We need the disc that takes a strain wave reducer's output to the next robot link, 8,000 a year. Put z = 0 at the mating face with that link, positive into the joint.

The link has a V-clamp ridge 124 mm across and eighteen tooth spaces, 1.5 mm deep with 30° flanks, one of them wider. The clamp and its cover ring take z 0 to 7 on our side. The reducer's steel ring is 110 mm across, has its face at z 12, and has twelve M5 threads on 98 mm. A lip seal for a 120 mm shaft runs at z 8.5 to 14.5. A 42 x 7 ball bearing ends at z 12 and must slide, on a wave washer 0.9 mm high. A 19 mm tube passes through the middle, held by three M3 on 27 mm.

Torque is 281 N m steady and 686 when the brake slips. Speed is 20 rpm, in grease.

C45 steel, turned, then milled and drilled. The seal's lip runs on the skirt itself, and steel expands with the reducer's ring. An aluminium pilot of 110 mm would open by a further 0.06 mm over 50 K.

The skirt reaches to z 17, past the seal, and its inside centres the ring over 5 mm. At 686 N m the twelve screws must each pull 686 / (12 x 0.049 x 0.15) = 7.8 kN for friction alone to carry the torque. Their heads sit in 9 mm counterbores, 1 mm below the mating face, with 6 mm of steel under them. That leaves a 4 mm land between the counterbores and the teeth.

The teeth stand back 0.3 mm at tips and lands, so the clamp wedges the flanks only and takes out all play. The bearing's pocket is 7.9 mm deep, for the bearing and its washer.

The model, in CadQuery:

```python
"""Large output flange. Here z = 0 is the housing's output face; the mating face with the next link, the brief's datum, lies at z = -8."""

import math
import cadquery as cq

FLANK = 30
TEETH, TOOTH_H, TOOTH_TIP, INDEX_TIP, TOOTH_L = 18, 1.5, 3.5, 6, 4.5
TOOTH_RELIEF = 0.3  # at the teeth's tips and at the land between them, so that the flanks alone bear
RIDGE_H = 3
RIDGE_TIP = 2.2
SEAM_GAP = 1
FLANGE_T = 12
GEAR_SCREWS = 12
BEARING_W = 7
PRELOAD_GAP = 0.9
HEAD_ROOM = 1  # between the heads of the output flange's screws and the link that is clamped over them
FIT = 0.04  # play of spigots and bonded seats, taken off the spigot or added to the bore
LEAD_IN = 0.5
METRIC = {5: (0.8, 5.5, 8.5, 4)}

band, ridge, seal_w = 14, 62, 6
tube = 19
ring_pcd, screw = 98, 5

mate = -SEAM_GAP - band / 2  # where the output meets the next link
nose = mate + TOOTH_RELIEF  # the output flange's outer face
face = mate + FLANGE_T  # the reducer's output face
pocket = face - BEARING_W - PRELOAD_GAP  # floor under the front bearing's wave washer
flange_screw_seat = mate + HEAD_ROOM + screw  # the level at which the heads of the output flange's screws bear


def tan(angle):
    return math.tan(math.radians(angle))


def tooth_ring(inner, outer, relief=0):
    """Face teeth that hang below z = 0; the wider one at +x clocks the joint. Teeth stand back by the relief, and are wider for it."""
    run = TOOTH_H / tan(FLANK)
    part = cq.Workplane("XY")
    for k in range(TEETH):
        tip = (TOOTH_TIP if k else INDEX_TIP) / 2 + relief / tan(FLANK)
        tooth = (
            cq.Workplane("YZ")
            .workplane(offset=inner - 2)
            .polyline([(-tip - run, 0), (-tip, -TOOTH_H), (tip, -TOOTH_H), (tip + run, 0)])
            .close()
            .extrude(outer - inner + 3)
            .rotate((0, 0, 0), (0, 0, 1), 360 * k / TEETH)
        )
        part = part.add(tooth)
    ring = (
        cq.Workplane("XY")
        .workplane(offset=-2 * TOOTH_H)
        .circle(outer)
        .circle(inner)
        .extrude(2 * TOOTH_H + 1)
    )
    return [ring.intersect(cq.Workplane(obj=tooth)) for tooth in part.vals()]


# The front bearing slides in its pocket, on a wave washer; the skirt is the output seal's land.
skirt, pilot, bearing, top = (120 - FIT) / 2, (110 + FIT) / 2, (42 + FIT / 2) / 2, seal_w + 3
neck = ridge - RIDGE_H
output_flange_profile = [
    (tube / 2, nose + 0.3),
    (tube / 2 + 0.3, nose),
    (ridge, nose),
    (ridge, mate + RIDGE_TIP),
    (neck, mate + RIDGE_TIP + RIDGE_H * tan(FLANK)),
    (neck, -SEAM_GAP),
    (skirt, -SEAM_GAP),
    (skirt, top - LEAD_IN),
    (skirt - LEAD_IN, top),
    (pilot + 0.3, top),
    (pilot, top - 0.3),
    (pilot, face),
    (bearing + LEAD_IN, face),
    (bearing, face - LEAD_IN),
    (bearing, pocket),
    (tube / 2, pocket),
]

part = cq.Workplane("XZ").polyline(output_flange_profile).close().revolve(360, (0, 0), (0, 1))

for tooth in tooth_ring(ridge - TOOTH_L, ridge, TOOTH_RELIEF):
    part = part.union(tooth.translate((0, 0, nose)))

outer_face = cq.Plane(origin=(0, 0, nose), xDir=(1, 0, 0), normal=(0, 0, -1))
result = (
    part.copyWorkplane(cq.Workplane(outer_face))
    .polarArray(ring_pcd / 2, 15, 360, GEAR_SCREWS)
    .cboreHole(METRIC[screw][1], METRIC[screw][2] + 0.5, flange_screw_seat - nose)
    .copyWorkplane(cq.Workplane(outer_face))
    .polarArray((tube + 8) / 2, 0, 360, 3)
    .hole(3)
)
```
